- Closes the top of a robot track against falling chips. Four in a row cover 5,984 mm.
- Datum: the supports' flat top face and the track's centreline.
- Supports: one at each joint, one midway along each cover, and one 60 mm in from each end of the row. M6 threads 235 mm either side of the centreline: on the midway support's middle, 30 mm either side of each joint, and 30 mm in from the row's ends.
- Along both edges hang brush strips. Their backs' outer faces are 311 mm from the centreline, with tops 11 mm below the datum face. Clamp plates on them begin 19 mm below it.
- The carriage passes 15 mm above the datum face.
- Must lift off singly for service. Nobody stands on it.
- 480 a year. The press brake takes about a metre.

Chips must run off outside the brushes, so the cover needs edges that turn down past the brushes' backs. I make it 630 mm wide with 20 mm folds. The folds overlap the backs by 7 mm and end 1 mm above the clamp plates. They also stiffen the long edges between supports.

Each cover is 1,494 mm long, which leaves a 2 mm gap at the joints so that one can be lifted without touching the next. That length is beyond the brake, so the 2 mm DC01 sheet is roll-formed.

Six 8 mm holes for M6 screws give 1 mm of play all round, to take up errors along the row. Sheet and low screw heads together stay well under the carriage.

The part in FreeCAD (millimetres):

```python
"""Top cover. z = 0 is its upper face; the supports' top face, the datum, lies at z = -2. x runs along the track from the cover's middle."""

import FreeCAD as App
import Part
from FreeCAD import Vector


def grid(xs, ys, zs):
    return [(x, y, z) for x in xs for y in ys for z in zs]


def pair(half):
    return (-half, half)


LENGTH, END_T = 6000, 8
BEAM_L = LENGTH - 2 * END_T
SHEET_T = 2
SHEET_R = 2  # inside radius of the bends
COVER_PITCH, SEAM_GAP, SEAM_SCREW = BEAM_L / 4, 2, 30
COVER_L = COVER_PITCH - SEAM_GAP
COVER_SCREW_X = pair(COVER_PITCH / 2 - SEAM_SCREW)
TOP_Y = 315
TOP_FOLD = 20
TOP_SCREW_Y = 235
TOP_SCREW_HOLE_D = 8
TOP_COVER_HOLES = grid((COVER_SCREW_X[0], 0, COVER_SCREW_X[1]), pair(TOP_SCREW_Y), [-SHEET_T])


def rounded_block(half_width, top, radius):
    """A block as long as the cover, from the folds' lower edges up to top, with its upper long edges rounded."""
    block = Part.makeBox(COVER_L, 2 * half_width, top + TOP_FOLD, Vector(-COVER_L / 2, -half_width, -TOP_FOLD))
    edges = [e for e in block.Edges
             if abs(e.CenterOfMass.z - top) < 0.01 and abs(e.CenterOfMass.y) > half_width - 0.01]
    return block.makeFillet(radius, edges)


outside = rounded_block(TOP_Y, 0, SHEET_R + SHEET_T)
inside = rounded_block(TOP_Y - SHEET_T, -SHEET_T, SHEET_R)
part = outside.cut(inside)

holes = [Part.makeCylinder(TOP_SCREW_HOLE_D / 2, SHEET_T, Vector(*point)) for point in TOP_COVER_HOLES]
part = part.cut(holes)

result = part
Part.show(result)
```
